- A crash stop for a robot's elbow joint. It is renewed after it has done its work.
- It must bear 14 kN unharmed: the drive's peak torque of 1500 Nm at about 107 mm radius.
- In a full-speed overrun it must absorb about 690 J, with a force as even as possible.
- Seat: a flat flank, 24 mm wide at the narrower of its two places, with one M6 thread, 10.5 mm deep, 13 mm from the flank's free edge.
- The striker is a flat lug. At first touch it is about 5° askew, nearest on the side toward the joint's axis, and it comes square around the middle of the crush. The stop may stand at most 29 mm off its seat, or it would cut into the joint's working range.
- Indoors, oil mist.
- Two per robot, 800 a year.

690 J in less than 29 mm is too much for a rubber pad of this size, so steel has to yield. A thin cup folds in rings and keeps its force fairly even. Normalised mild steel folds without cracking, and the cup is turned from bar.

The diameter is 22 mm, about all that the 24 mm flank can seat. With a 1.75 mm wall the section is π × 20.25 × 1.75 = 111 mm². At 14 kN that is 126 MPa, below the 235 MPa yield, but only if the whole rim bears. The striker would touch a square mouth on one side first, with 22 × tan 5° = 1.9 mm still open at the other. At 235 MPa, 14 kN needs 60 mm², over half the rim, so a square mouth would be dented by about 1 mm. The mouth is therefore milled 5° aslant: the cup is 26 mm long on the side toward the joint's axis, and 28 mm on the far side, within the 29 mm allowed. The whole rim then meets the striker at once, and the cup bears the drive's torque unharmed.

The cup is fitted with its short side toward the joint's axis, and held so while the screw is tightened. The wrong way round, it would leave 22 × tan 10° = 3.9 mm open.

The cup is at least 26 mm long. I estimate 47 kN over 15 mm of folding, or 705 J. That is barely enough, so a sample must be crushed before release.

The screw goes in through the open mouth and holds a 3 mm floor. After 15 mm of crush, at least 11 mm remains, so the striker doesn't reach the screw's head.

The model, in CadQuery:

```python
"""Elbow buffer."""

import cadquery as cq

ELBOW_BUFFER = (22, 1.75, 26)  # diameter, wall, length of the short side: 47 kN over 15 mm
MOUTH_SLANT = 5  # degrees, as the striker comes; the short side, at -x, faces the joint's axis
BUFFER_FLOOR = 3
BUFFER_SCREW = (6, 12)
CLEAR = {3: 3.4, 4: 4.5, 5: 5.5, 6: 6.6, 8: 9, 10: 11, 12: 13.5}


def buffer_cup(d, wall, length):
    """Its floor is screwed on through its mouth."""
    cup = (
        cq.Workplane("XY")
        .circle(d / 2)
        .extrude(length + 3)
        .faces(">Z")
        .workplane()
        .cboreHole(CLEAR[BUFFER_SCREW[0]], d - 2 * wall, length + 3 - BUFFER_FLOOR)
    )
    mouth = (
        cq.Workplane("XY", origin=(-d / 2, 0, length))
        .transformed(rotate=(0, -MOUTH_SLANT, 0))
        .circle(3 * d / 2)
        .extrude(5)
    )
    return cup.cut(mouth)  # the slanted mouth


result = buffer_cup(*ELBOW_BUFFER)
```
